In an outdoor fuse, a brass nose is pushed between two upright jaws, which carry the current and latch it. This is the conducting leaf of one jaw.

Distances run forward from the terminal's face, sideways from the nose's centreline and upward from the fixing bolt.

- An M6 bolt, 17 mm aside, holds the leaf against the terminal.
- The nose's head is 10 mm wide, with flat flanks from 66 to 72.5 mm forward and up to 6 mm high. Behind the head it narrows to 6 mm wide at 78 mm.
- The nose may arrive 18 mm off line, led by a crest 3 mm wide.
- The leaf carries 50 A, at no more than 3.5 A/mm².
- A steel spring outside backs it. Together they press with about 28 N.
- A 3 mm rivet joins leaf and spring near their tips, 96 mm forward, 15.4 mm aside and 13 mm up.
- A 13 mm wide band surrounds both jaws from 48 to 61 mm and must not creep forward.
- The latch must release below a 150 N pull.
- 20,000 a year, for -40 to +45 °C.

The leaf has to conduct well and still spring back, so it is beryllium copper strip. It is stamped and then plated with 6 µm of silver, which keeps the rubbing contact's resistance low.

Current sets the neck. At 19 × 0.76 mm it has 14.4 mm², and 50 A / 14.4 mm² is 3.46 A/mm². At 18 mm high it would exceed the limit.

The inner face runs 5 mm from the centreline along the nose's head. Behind the head it closes to 3.7 mm, and this 1.3 mm step is the latch. The step slopes at 20°, so a firm pull can wedge the jaws apart, which a square step would prevent. The release force is still to be tested.

Beyond the waist the leaf flares at 35° to about 20 mm from the centreline. A nose 18 mm off line, with half its crest, needs 19.5 mm.

A notch in the upper edge holds the band, and a 4 mm tooth in front of it stops the band from creeping forward.

The model, in OpenSCAD:

```openscad
// Near contact leaf.
// x = 0 lies 48.04 mm behind the terminal's face, which is at STRAP_X.

$fn = 96;
eps = 0.01;

PLATE = 3.04;
PLATE_R = 3.5;
SHEET = 1.52;
SHEET_R = 1.6;
LEAF = 0.76;
LEAF_R = 4.6;
M6_HOLE = 6.6;
SADDLE_X = 45;
STRAP_X = SADDLE_X + PLATE;
HOOD_W = 50;
HORN_X = 164;
BOLT_Y = 17;
JAW_ROOT_H = 30;
JAW_NECK_Z = 0;
JAW_NECK_H = 19;
JAW_TAPER = 4.5;
LEAF_TOP = 23;
JAW_Y = 5;
WAIST_X = 121;
WAIST_Y = 3;
WAIST_ANGLE = 20;
FLARE_L = 25;
FLARE_ANGLE = 35;
JAW_RISE = 3.5;
JAW_TIP_R = 8.5;
TIP_RIVET_BACK = 8;
BAND_X = 96;
BAND_W = 13;
RIVET_HOLE = 3.1;

function polar(length, angle) = length * [cos(angle), sin(angle)];
function heading(a, b) = atan2(b.y - a.y, b.x - a.x);
function turn(a, b, c) = atan2(cross(b - a, c - b), (b - a) * (c - b));

// Arc of radius r that rounds the corner b, moved to the left by shift.
function bend(a, b, c, r, shift = 0) =
    r == 0 ? [b] :
    let (
        from = heading(a, b),
        angle = turn(a, b, c),
        left = sign(angle),
        centre = b + left * polar(r / cos(angle / 2), from + angle / 2 + 90),
        steps = max(1, ceil($fn * abs(angle) / 360))
    )
    [for (i = [0:steps]) centre + polar(r - left * shift, from + angle * i / steps - 90 * left)];

// One side of a bent strip, at a distance shift to the left of the points.
function strip_side(points, radii, shift) =
    let (n = len(points))
    [
        points[0] + polar(shift, heading(points[0], points[1]) + 90),
        for (i = [1:n - 2]) each bend(points[i - 1], points[i], points[i + 1], radii[i - 1], shift),
        points[n - 1] + polar(shift, heading(points[n - 2], points[n - 1]) + 90)
    ];

// Section of a bent strip that lies left of the points; one inside radius for each bend.
module strip(points, thickness, radii) {
    path_radii = [for (i = [0:len(radii) - 1])
        radii[i] + (turn(points[i], points[i + 1], points[i + 2]) > 0 ? thickness : 0)];
    right = strip_side(points, path_radii, 0);
    left = strip_side(points, path_radii, thickness);
    polygon([each right, for (i = [len(left) - 1:-1:0]) left[i]]);
}

// Polygon with a fillet radius for each corner; 0 keeps it sharp.
module filleted_polygon(points, radii) {
    n = len(points);
    polygon([for (i = [0:n - 1])
        each bend(points[(i + n - 1) % n], points[i], points[(i + 1) % n], radii[i])]);
}

HOOD_X = STRAP_X + 2 * LEAF;
WAIST = [WAIST_X + (JAW_Y - WAIST_Y) / tan(WAIST_ANGLE), WAIST_Y];
FLARE_ROOT = WAIST + polar(LEAF_R, FLARE_ANGLE);

run = [[STRAP_X, HOOD_W / 2], [STRAP_X, JAW_Y], [WAIST_X, JAW_Y], WAIST, FLARE_ROOT];
root = JAW_ROOT_H / 2;
low = JAW_NECK_Z;
high = JAW_NECK_Z + JAW_NECK_H;
start = HOOD_X + PLATE + PLATE_R;
slit = low - SHEET - SHEET_R - 0.4;
front = BAND_X + BAND_W + 0.5;
tooth = [[front + 4, high], [front + 2, LEAF_TOP], [front, LEAF_TOP], [front, high]];  // keeps the band from sliding forward
crest = [each tooth, [BAND_X, high], [BAND_X, LEAF_TOP], [start, LEAF_TOP]];

module outline() {
    points = [
        [0, -root], [start, -root], [BAND_X - 2, JAW_TAPER - root], [BAND_X + 6, slit], [BAND_X, slit], [BAND_X, low],
        [HORN_X, low], [HORN_X, high], each crest, [start, root], [0, root]
    ];
    filleted_polygon(points, [for (p = points) p.x >= start && p.x <= BAND_X + 6 ? 0.8 : 0]);
}

module flare() {
    filleted_polygon(
        [[-eps, low], [0, low], [FLARE_L, low + JAW_RISE], [FLARE_L, high + JAW_RISE], [0, high], [-eps, high]],
        [0, 0, JAW_TIP_R, JAW_TIP_R, 0, 0]
    );
}

// x along the flare, y up, z inward
module on_flare() {
    translate([FLARE_ROOT.x, FLARE_ROOT.y, 0])
        rotate([90, 0, FLARE_ANGLE])
            children();
}

module ply() {
    difference() {
        union() {
            intersection() {
                linear_extrude(2 * JAW_ROOT_H, center = true)
                    strip(run, LEAF, [LEAF_R + LEAF, LEAF_R, LEAF_R + LEAF]);
                rotate([90, 0, 0])
                    linear_extrude(2 * HOOD_W, center = true)
                        outline();
            }
            on_flare()
                translate([0, 0, -LEAF])
                    linear_extrude(LEAF)
                        flare();
        }
        translate([STRAP_X, BOLT_Y, 0])
            rotate([0, 90, 0])
                cylinder(h = 2 * PLATE, d = M6_HOLE, center = true);
        on_flare()
            translate([FLARE_L - TIP_RIVET_BACK, JAW_NECK_Z + JAW_NECK_H / 2 + JAW_RISE, 0])
                cylinder(h = 2 * PLATE, d = RIVET_HOLE, center = true);
    }
}

mirror([0, 1, 0])
    ply();
```
